- One of four that hold the belly lid of a pool robot; opened by wet fingers, without tools. 80,000 a year.
- Datum: the hull's floor, seen with the robot upright, and the axis of a round post that hangs 7.4 mm below it. The post is 7.2 mm across at the floor and 7.0 mm at its end.
- A 12 mm washer is screwed to the post's end. A rubber ring of 7 mm bore and 1.5 mm cord lies on it and must be squeezed, so that the latch stays where it is put.
- The shut lid's underside is 3.2 mm below the datum. Its edge runs 8 to 9 mm from the post's axis, and must be free when the latch is turned a quarter.
- Water on the lid pulls with 25 N a latch.
- The pool floor is 33 mm below the datum; keep 15 mm clear.

A quarter turn on a post needs a part that slides well and hardly swells in water, so I mould it in acetal.

The hub is 12 mm across and 6.2 mm high, and bears on the hull's floor. This puts the 3 mm plate exactly under the lid. It also leaves 1.2 mm to the washer, where the 1.5 mm ring is squeezed by a fifth and holds the latch by friction.

The plate is 14 mm wide. Turned aside, its 7 mm half width passes the nearest lid edge by 1 mm. Its nose reaches 19 mm from the axis and lies 10 to 11 mm under the lid. With 25 N at the very tip, the plate bends at the hub with 25 x 13 / 21 = 15 MPa.

A chamfer on the upper edge helps the nose under the lid. Fingers turn it by a rib 6 mm deep, which stays 21 mm above the pool floor.

The part in OpenSCAD (millimetres):

```openscad
// Latch. A turn-button.
//
// Origin on the post's axis at the plate's underside, 6.2 mm below the hull's floor; z points up, the nose to +x.
// FLOOR_Z, LID_Z and LATCH_Z are heights above the pool floor.

$fn = 96;

WALL = 2.2;
DRAFT = 1;
FLOOR_Z = 33;
LID_Z = FLOOR_Z - 1;
LATCH_NOSE = 19;
LATCH_Z = 26.8;
LATCH_POST = 7;
FLANGE_Z = LID_Z - WALL;

eps = 0.01;

function lean(height, angle = DRAFT) = abs(height) * tan(angle);

// Puts z = 0 at the root and points z to the tip.
module from_root(root, tip) {
    translate([0, 0, root])
        mirror([0, 0, tip < root ? 1 : 0])
            children();
}

// A drafted boss or cored hole from its root to its tip, where it is d across.
module post(d, root, tip) {
    height = abs(tip - root);
    from_root(root, tip)
        cylinder(h = height, r1 = d / 2 + lean(height), r2 = d / 2);
}

// A drafted rib, pad or pocket from its root to its tip, where it is length by width with corners of radius r.
module block(length, width, root, tip, r) {
    height = abs(tip - root);
    from_root(root, tip)
        hull()
            for (x = [-1, 1], y = [-1, 1])
                translate([x * (length / 2 - r), y * (width / 2 - r), 0])
                    cylinder(h = height, r1 = r + lean(height), r2 = r);
}

// A plate with round ends, its upper edge chamfered.
module plate(length, width, thickness, chamfer) {
    hull()
        for (x = [-1, 1])
            translate([x * (length - width) / 2, 0, 0]) {
                cylinder(h = thickness - chamfer, d = width);
                cylinder(h = thickness, d = width - 2 * chamfer);
            }
}

difference() {
    union() {
        translate([LATCH_NOSE / 2 - 4, 0, 0])
            plate(LATCH_NOSE + 8, 14, FLANGE_Z - LATCH_Z, 0.8);
        post(LATCH_POST + 5, 1, FLOOR_Z - LATCH_Z);
        // The rib is rooted inside the plate.
        translate([LATCH_NOSE - 6.5, 0, 0])
            block(10, 2, 1, -6, 0.9);
    }
    post(LATCH_POST + 0.35 - 2 * lean(eps), FLOOR_Z - LATCH_Z + eps, -eps);
}
```
